- Middle of a UAV's wing, bolted on a pylon. It joins two wing panels.
- Datum: mid-span x 0; hinge line y 0, forward negative; chord line z 0.
- Panels begin at x ±35. Chord 240, hinge at 75 %. Section, % chord, upper/lower: 5: 4/-2.5; 10: 5.7/-2.9; 30: 8.3/-2.7; 50: 7.5/-2; 75: 4.2/-1.13; 100: ±0.25.
- Flaps begin at x ±46.
- A 14 mm joiner rod passes at y -85, z 6.
- Pylon: fits the underside; M5 threads at x ±12, y -130 and -62, tops at z -7.6 and -5.6, for 30 mm countersunk bolts.
- Each end holds a 4 mm pin (y -155, z 3.5), a 10 x 3 tongue (y -130, z 2) and a 16 x 7 socket (y -14, z 4), up to 13 deep.
- Nine-pin plug below: y -30, flange z -0.5, screws 25 apart.
- Lift: 330 N through the rod.
- 20 a year.

The lift arrives in the rod and must leave through four bolts, so the inside decides this piece. I print it in nylon as a hollow wing section with 0.9 mm skins, and the load paths grow inside it.

The rod runs in a sleeve with a wall of about 1.5 mm. Two ribs, 2 mm thick, stand at x ±12 and tie the sleeve to the bolt bosses in front and behind. Each carries 165 N over a 68 mm span: 165 × 45 × 23 / 68 = 2.5 N m. On the section left around the rod's hole that is about 16 MPa, which nylon bears.

The bolt heads are sunk below the upper surface, with 23 mm of grip. The pins, tongues and sockets sit in solid blocks at the ends. Behind the hinge line the trailing edge runs on to x ±45, 1 mm short of the flaps.

CAD program (CadQuery, mm):

```python
"""Wing centre."""

import math
import cadquery as cq

SIDES = (1, -1)  # left, right
BOND = 0.15  # glue line against a formed, sintered or laser-cut face
BOND_FIT = 2 * BOND  # on the diameter of a sintered or laser-cut seat
PILOT = 1.7  # for 2.2 thread-forming screws
M5_CLEAR = 5.5
WING_SHELL_PITCH = 25  # between the screws of a D-shell E to IEC 60807
DSUB_FLANGE = 0.8
DSUB_MATED = 6.6
DSUB_GAP = DSUB_MATED + 2 * DSUB_FLANGE  # between the faces that carry a mated pair
WING_SECTION = ((0, 0, 0), (1.25, 1.9, -1.5), (2.5, 2.75, -2), (5, 4, -2.5), (10, 5.7, -2.9), (20, 7.6, -2.95), (30, 8.3, -2.7),
                (40, 8.2, -2.35), (50, 7.5, -2), (60, 6.4, -1.65), (75, 4.2, -1.13), (100, 0.25, -0.25))
ROOT_CHORD = 240
CENTRE_X = 35
CENTRE_WALL = 0.9
SPAR_Y = -85
SPAR_Z = 6
JOINER_D = 14
PIN_Y = -155
PIN_Z = 3.5
PIN_D = 4
PLUG_Y = -14
PLUG_Z = 4
PLUG = (16, 7, 10)
LOCK_Y = -130
LOCK_Z = 2
LOCK = (10, 22, 3)
BOLT_X, BOLT_ROWS, BOLT_GRIP = 12, ((-130, -7.6), (-62, -5.6)), 23  # y, top of the insert
BOLT_RIB_T = 2  # two ribs carry the lift from the joiner's sleeve to the bolts' bosses
DSUB_Y, DSUB_Z = -30, -8.7
FLAP_FROM = 10
DOWN = (True, True, False)


def surface(section, chord, side, inset=0.0):
    """Points (y, z) of the upper (1) or lower (-1) side from the nose to the hinge line, which is y = 0."""
    rows = [cq.Vector(row[0], row[side]) for row in section]
    roots, run_out = [math.sqrt(row.x) for row in rows[:-1]], rows[-1] - rows[-2]
    tangents = [cq.Vector(0, rows[1].y / roots[1]), run_out * (2 * roots[-1] / run_out.x)]
    curve = cq.Edge.makeSpline(rows[:-1], tangents=tangents, parameters=roots, scale=False)
    points = []
    for k in range(21):
        at, way = curve.positionAt((k / 20) ** 2), curve.tangentAt((k / 20) ** 2)
        points.append((round((at.x - rows[-2].x) * chord / 100 + side * inset * way.y * (k < 20), 5), round(at.y * chord / 100 - side * inset * way.x, 5)))
    return points


def panel_body(section, chord, length, inset=0.0, blunt=0):
    """A whole section, drawn out to both sides of the middle; blunt leaves the first points of a hollow's nose off."""
    upper, lower = (surface(section, chord, side, inset)[blunt:] for side in SIDES)
    aft, top, bottom = ((b - a) * chord / 100 for a, b in zip(section[-2], section[-1]))
    share = min(1, (upper[-1][1] - lower[-1][1] - 0.6) / (bottom - top)) if inset else 1
    tail = [(aft * share, upper[-1][1] + top * share), (aft * share, lower[-1][1] + bottom * share)]
    knots = [k * k for k in range(blunt, 21)]
    return (
        cq.Workplane("YZ", origin=(-length / 2, 0, 0))
        .spline(upper, parameters=knots)
        .polyline([upper[-1], *tail, lower[-1]])
        .spline(lower[::-1], parameters=[400 - knot for knot in reversed(knots)])
        .close()
        .extrude(length)
    )


def joint_holes(side):
    """What passes through a panel joint: locating pin, plug and lock."""
    return (
        cq.Workplane("YZ", origin=(side * CENTRE_X, 0, 0))
        .moveTo(PIN_Y, PIN_Z).circle((PIN_D + BOND_FIT) / 2)
        .moveTo(PLUG_Y, PLUG_Z).rect(PLUG[0] + BOND_FIT, PLUG[1] + BOND_FIT)
        .moveTo(LOCK_Y, LOCK_Z).rect(LOCK[0] + BOND_FIT, LOCK[2] + BOND_FIT)
        .extrude(-side * 13)
    )


def trailing_edge(length):
    """A fixed length of what lies behind the hinge line."""
    behind = cq.Workplane(origin=(0, BOND, 0)).box(2 * length, ROOT_CHORD, ROOT_CHORD, centered=(True, False, True))
    return panel_body(WING_SECTION, ROOT_CHORD, length).intersect(behind)


WING_BOLTS = [(side * BOLT_X, y, z) for y, z in BOLT_ROWS for side in SIDES]

half = CENTRE_X - BOND
(front, _), (rear, _) = BOLT_ROWS
room = (
    panel_body(WING_SECTION, ROOT_CHORD, 2 * (half - 1.2), CENTRE_WALL, 3)
    .cut(cq.Workplane("YZ", origin=(-half, SPAR_Y, SPAR_Z)).circle(JOINER_D / 2 + 1.6).extrude(2 * half))
    .cut(cq.Workplane().pushPoints([(x, y) for x, y, _ in WING_BOLTS]).cylinder(80, 6.5))
    .cut(cq.Workplane().pushPoints([(side * BOLT_X, (front + rear) / 2) for side in SIDES]).box(BOLT_RIB_T, rear - front, 80))
)
for y, wide, deep in ((LOCK_Y, LOCK[0] + 3, 14), (PLUG_Y, PLUG[0] + 3, 9), (PIN_Y, PIN_D + 3, 12)):
    room = room.cut(cq.Workplane().pushPoints([(side * half, y) for side in SIDES]).box(2 * deep, wide, 80))
room = room.cut(cq.Workplane(origin=(0, DSUB_Y, DSUB_Z + DSUB_GAP + 6 - 20)).box(16, 35, 20, centered=DOWN))

centre = (
    panel_body(WING_SECTION, ROOT_CHORD, 2 * half)
    .union(trailing_edge(2 * (CENTRE_X + FLAP_FROM)))
    .cut(room)
    .cut(cq.Workplane("YZ", origin=(-CENTRE_X, SPAR_Y, SPAR_Z)).circle((JOINER_D + BOND_FIT) / 2).extrude(2 * CENTRE_X))
)
for side in SIDES:
    centre = centre.cut(joint_holes(side))

# countersunk at 90 degrees, and open above the head
bolt_hole = (
    cq.Workplane("XZ")
    .polyline([(0, -40), (M5_CLEAR / 2, -40), (M5_CLEAR / 2, M5_CLEAR / 2 - 5.6), (5.6, 0), (5.6, 40), (0, 40)])
    .close()
    .revolve(360, (0, 0, 0), (0, 1, 0))
)
for x, y, z in WING_BOLTS:
    centre = centre.cut(bolt_hole.translate((x, y, z + BOLT_GRIP)))

dsub_face = DSUB_Z + DSUB_GAP
centre = (
    centre
    .cut(cq.Workplane(origin=(0, DSUB_Y, dsub_face - 10)).box(13, 31.5, 10, centered=DOWN))
    .cut(cq.Workplane(origin=(0, DSUB_Y, dsub_face)).box(10.4, 19.4, 14))
    .cut(
        cq.Workplane(origin=(0, DSUB_Y, dsub_face))
        .pushPoints([(0, way * WING_SHELL_PITCH / 2) for way in SIDES])
        .cylinder(2 * 7, PILOT / 2)
    )
)

result = centre
```
